Pressing this key starts a new search for the valve's ends on an actuator, through a switch on the circuit board, and the light of a lamp on that board should show through it. Below the lid's outer face the key finds a 5 mm hole 2 mm deep, then a recess 11.8 mm across down to 3.2 mm, closed by a soft membrane 0.5 mm thick with a 3 mm hole; the switch's plunger, 3.4 mm across, waits at 8.4 mm, moves 0.25 mm and needs 1.6 N. The key must not fall out or hold the switch down, the membrane has to seal on it (IP54, 0 to 50 °C), and 50,000 are needed a year.

A finger has to reach a switch 8.4 mm down, and light has to come back up, so the key is one solid pin moulded in clear polycarbonate.

Its head is 4.75 mm across in the 5 mm hole and stands 0.5 mm proud, where a finger can find it. The stem ends 0.3 mm above the plunger, so the switch is free at rest. A full press is 0.3 + 0.25 = 0.55 mm, so the head ends 0.05 mm below the surface, where a soft fingertip still follows it.

A 7 mm flange keeps the key in the lid. It is 1.2 mm thick and fills the space between lid and membrane, so the membrane holds the key up without rattle and needs no spring beside it.

The stem is 3.3 mm thick where it passes through the membrane's 3 mm hole. The stretched edge seals on it and moves with it. From there the stem tapers to 3.1 mm, which helps it into the hole and out of the mould.

CAD program (FreeCAD, mm):

```python
"""Adaption key."""

import FreeCAD as App
import Part
from FreeCAD import Vector

TOP = 150
WALL = 2
KEY_PROUD = 0.5
KEY_GAP = 0.3
KEY_FLANGE = 3.2
BOARD_Z = 135
BOARD_T = 1.6
BOARD_TOP = BOARD_Z + BOARD_T
SWITCH_HEIGHT = 5

tip = BOARD_TOP + SWITCH_HEIGHT + KEY_GAP - TOP

stem = Part.makeCone(3.1 / 2, 3.3 / 2, -KEY_FLANGE - tip, Vector(0, 0, tip))
flange = Part.makeCylinder(7 / 2, KEY_FLANGE - WALL, Vector(0, 0, -KEY_FLANGE))
head = Part.makeCone(4.75 / 2, 4.7 / 2, WALL + KEY_PROUD, Vector(0, 0, -WALL))
rim = [e for e in head.Edges if abs(e.CenterOfMass.z - KEY_PROUD) < 1e-4]
head = head.makeFillet(0.5, rim)

result = flange.multiFuse([stem, head]).removeSplitter()
Part.show(result)
```
